Open housing for the gears that turn a walking toy's crank. It also holds two arms of the waist hinge.

Datum: crank axis at the inner floor; x to the tail, y up, z toward the lid, on the toy's right (left-handed axes).

- Crank bush 7.3 mm, turning in the floor; its 9.2 mm flange starts at z = 0.2. Output gear 22.6 mm across, z = 1.2 to 5.2, tooth force 9 N.
- Gear pins 2 x 20 mm at (-11.7, 6.8) and (-15.5, -3.6), from z = -1.2. Their gears, 17.6 mm across, start at z = 1 and 4.
- Motor pinion 6.3 mm at (-20.1, 6.4), held by its motor.
- Flat lid at z = 18, with the crank's other bearing and two inside bosses, whose blind holes end at z = 18.9 and hold the gear pins' far ends. Screws 2.3 x 8 mm through 1.5 mm at (-25, -17.2), (12.5, 8), (-4, 17.5).
- Hinge arms 8 mm wide about z = 20, 3.5 mm high from y = -19.6 and 11.2. They enter the front face at x = -34.7. T heads, 12.6 mm wide, fill x = -33 to -30.4 and pull with 35 N.
- 100,000 yearly.

Gear centres must repeat from shot to shot, so one ABS moulding carries the crank's bearing and both pins. Walls are 1.5 mm with 1° of draft, and the output gear clears them by about 0.5 mm.

The crank's bush runs in a 7.5 mm hole in the floor. Each gear pin stands in a blind hole, in a boss that ends 0.2 mm below its gear. An outside pad leaves 1 mm of plastic under the pin, which therefore cannot work out.

Only the edge of each hinge arm lies in this half, so the front wall has two open slots at the rim. A second wall stands about 0.3 mm behind the T heads and traps them fore and aft. If half of the 35 N bears here, on 2.25 x 3.5 mm, that is 2.2 MPa.

The lid's screw bosses are cored from outside to avoid sink marks. The outer floor edge is rounded by 2 mm.

The model, in CadQuery:

```python
"""Leg gearbox case. Here the crank's axis stands at (56, -92) and Y points down; Z = 0 is the inner floor."""

import math
import cadquery as cq

DRAFT = 1
RIB_DRAFT = 0.7
FILLET = 0.75
LEAD_IN = 0.3  # the chamfer on pivots and bores
PILOT = 1.85
BOSS = 4.6
BRACKET_WIDE, BRACKET_THICK, BRACKET_Z, NOSE_X = 8, 3.5, (72.4, 103.2), 21.3
MODULE = 0.5
PINION = 10
COMPOUND = 34
OUTPUT = 44
BOX_WALL = 1.5
BOX_DEEP = 18
JOURNAL = 7.5
GEAR_PIN = 2
GEAR_LEVELS = (1, 4)
BOX_EDGE = 2
OUTPUT_SPAN, GEAR_SPAN = MODULE * (PINION + OUTPUT) / 2, MODULE * (PINION + COMPOUND) / 2
LEG_BOX_SIDE = 20
PIN_END = -1.3
CRANK = (56, -92)
LEG_OUTLINE = [(NOSE_X + 2.6, -72.8, 2.6), (*CRANK, 13.6), (68.5, -100, 3), (52, -109.5, 3), (NOSE_X + 2.6, -107.9, 2.6)]
LEG_SCREWS = ((31, -74.8), (68.5, -100), (52, -109.5))


def slope(height, draft):
    return abs(height) * math.tan(math.radians(draft))


def polar(p, span, way):
    """The point at a distance and an angle from p; Y is down."""
    return p[0] + span * math.cos(math.radians(way)), p[1] - span * math.sin(math.radians(way))


def post(p, z0, z1, d):
    """A boss, pin or hole along Z: d across at z1, and wider toward z0 by the draft."""
    return cq.Solid.makeCone(d / 2 + slope(z1 - z0, RIB_DRAFT), d / 2, abs(z1 - z0), cq.Vector(*p, z0), cq.Vector(0, 0, z1 - z0))


def bore(p, mouth, end, d, draft=0):
    """A hole down from its chamfered mouth, d across at its end."""
    wide = d / 2 + slope(end - mouth, draft)
    profile = [(0, mouth), (wide + LEAD_IN, mouth), (wide, mouth - LEAD_IN), (d / 2, end), (0, end)]
    return cq.Workplane("XZ", origin=(*p, 0)).polyline(profile).close().revolve(360, (0, 0), (0, 1))


def pilot(p, mouth, end):
    """The hole for a tapping screw, which comes in at the height mouth."""
    return bore(p, mouth, end, PILOT - 2 * slope(end - mouth, RIB_DRAFT), RIB_DRAFT)


def ring(circles, z, grow):
    """A closed outline at height z, wrapped round circles (x, y, radius) and grown outward."""
    circles = [(x, y, r + grow) for x, y, r in reversed(circles)]
    following = [*circles[1:], circles[0]]
    ways = [
        math.atan2(y1 - y0, x1 - x0) - math.acos((r0 - r1) / math.hypot(x1 - x0, y1 - y0))
        for (x0, y0, r0), (x1, y1, r1) in zip(circles, following)
    ]

    def on(circle, way):
        x, y, r = circle
        return x + r * math.cos(way), y + r * math.sin(way)

    path = cq.Workplane("XY", origin=(0, 0, z)).moveTo(*on(circles[0], ways[-1]))
    for k, circle in enumerate(circles):
        middle = ways[k - 1] + ((ways[k] - ways[k - 1]) % math.tau) / 2
        path = path.threePointArc(on(circle, middle), on(circle, ways[k])).lineTo(*on(following[k], ways[k]))
    return path.close().val()


def slab(circles, z0, z1, grow=0):
    """An outline at z0, extruded to z1 and narrowing that way by the draft."""
    wires = [ring(circles, z0, grow), ring(circles, z1, grow - slope(z1 - z0, DRAFT))]
    return cq.Workplane(obj=cq.Solid.makeLoft(wires, True))


gears = [polar(CRANK, OUTPUT_SPAN, 150)]
gears.append(polar(gears[0], GEAR_SPAN, 250))

# a wall behind the brackets' heads
back = NOSE_X + BOX_WALL + 2.9
wall = cq.Workplane("XY", origin=(back + 0.8, -90, -0.5)).rect(1.6, 50).extrude(BOX_DEEP + 1, taper=RIB_DRAFT)

room = slab(LEG_OUTLINE, BOX_DEEP, 0, -BOX_WALL).cut(wall).faces("<Z").edges().fillet(FILLET)
for p in LEG_SCREWS:
    room = room.cut(post(p, -0.5, BOX_DEEP + 0.5, BOSS - 0.2))

# An open case with a bearing for the output, and bosses for the gear pins and the lid's screws
case = slab(LEG_OUTLINE, BOX_DEEP, -BOX_WALL).faces("<Z").edges().fillet(BOX_EDGE)
for p in LEG_SCREWS:
    case = case.union(post(p, BOX_DEEP, -BOX_WALL, BOSS))
case = case.cut(room)

for p, level in zip(gears, GEAR_LEVELS):
    case = case.union(post(p, -0.5, level - 0.2, 4.4)).union(post(p, -1, PIN_END - 1, 4.2))
case = case.cut(bore(CRANK, 0, -3, JOURNAL))
for p, level in zip(gears, GEAR_LEVELS):
    case = case.cut(bore(p, level - 0.2, PIN_END, GEAR_PIN + 0.04, 0.5))
for p in LEG_SCREWS:
    case = case.cut(pilot(p, BOX_DEEP, 10.4)).cut(post(p, -BOX_WALL - 1, 9, 2))

# Where the bracket arms pass the nose of the leg gearbox
slot_z = LEG_BOX_SIDE - BRACKET_WIDE / 2 - 0.05
slot_long = BOX_WALL + 1.2
for z in BRACKET_Z:
    slot = (
        cq.Workplane("XY", origin=(NOSE_X - 1 + slot_long / 2, -z - BRACKET_THICK / 2, slot_z))
        .rect(slot_long + 2 * 0.05, BRACKET_THICK + 2 * 0.05)
        .workplane(offset=BOX_DEEP - slot_z)
        .rect(slot_long + 2 * 0.13, BRACKET_THICK + 2 * 0.13)
        .loft(ruled=True)
    )
    case = case.cut(slot)

result = case
```
